- Lid over the centre of a gripper beam, where cables, a pivot and adjusting parts lie in open bores.
- Datum: the beam's flat top face, at its centre. The beam's round middle is 108 across.
- To be covered: everything within 47 mm of the centre. The highest moving part comes to 1.8 mm below the datum.
- M4 threads, 8 deep, at (0, ±45).
- Above: a circuit board on sprung seats, whose socket comes down to 23 mm over the datum. Nothing may snag it or the cables.
- Taken off for service with common tools.
- Load: knocks by hand only.
- Clean indoor air; it must conduct to the beam, against static.
- Quantity: 60 a year.

Since nothing rises above the beam's face, the lid can be a plain flat disc with no hollow underneath. It is 108 mm across, flush with the beam's round middle, so there is no ledge to catch a cable.

- It is milled from 6 mm 6061 tooling plate. Thin sheet was the cheaper thought, but a countersunk M4 head is 2.5 mm deep and would break through 2 mm sheet. In 6 mm it sits flush with 3.5 mm left under it.
- The top then lies 17 mm below the board's socket at its lowest.
- Two M4 x 12 screws, 90 mm apart, reach 6 mm into the beam's threads. Two are enough for a part that carries nothing, and make it quick to open.

The disc is anodised like the parts around it. Anodising insulates, so the screws have to make the contact to the beam. It would coat their seats too, so the lid's two countersinks and the beam's two M4 threads are masked for it and stay bare; the contact is to be measured on the first one.

CAD program (CadQuery, mm):

```python
"""Hub cap. Covers the pivot, the leads and the way to the hub's screws. The beam's top face, the brief's datum, lies at z = 143."""

import cadquery as cq

SIDES = (1, -1)
CLEAR = {3: 3.4, 4: 4.5, 5: 5.5, 6: 6.6, 8: 9.0}
SUNK_HEAD = {4: 8.96, 5: 11.2}
BEAM_Z = (118, 143)
BEAM_HUB_R = 54
BEAM_HUB_Z = (109, 149)
CAP_SCREWS = [(0, s * 45) for s in SIDES]

t = BEAM_HUB_Z[1] - BEAM_Z[1]
cap = (
    cq.Workplane("XY", origin=(0, 0, BEAM_Z[1]))
    .circle(BEAM_HUB_R)
    .extrude(t)
    .faces(">Z")
    .workplane(origin=(0, 0, BEAM_HUB_Z[1]))
    .pushPoints(CAP_SCREWS)
    .cskHole(CLEAR[4], SUNK_HEAD[4], 90)
)

result = cap
```
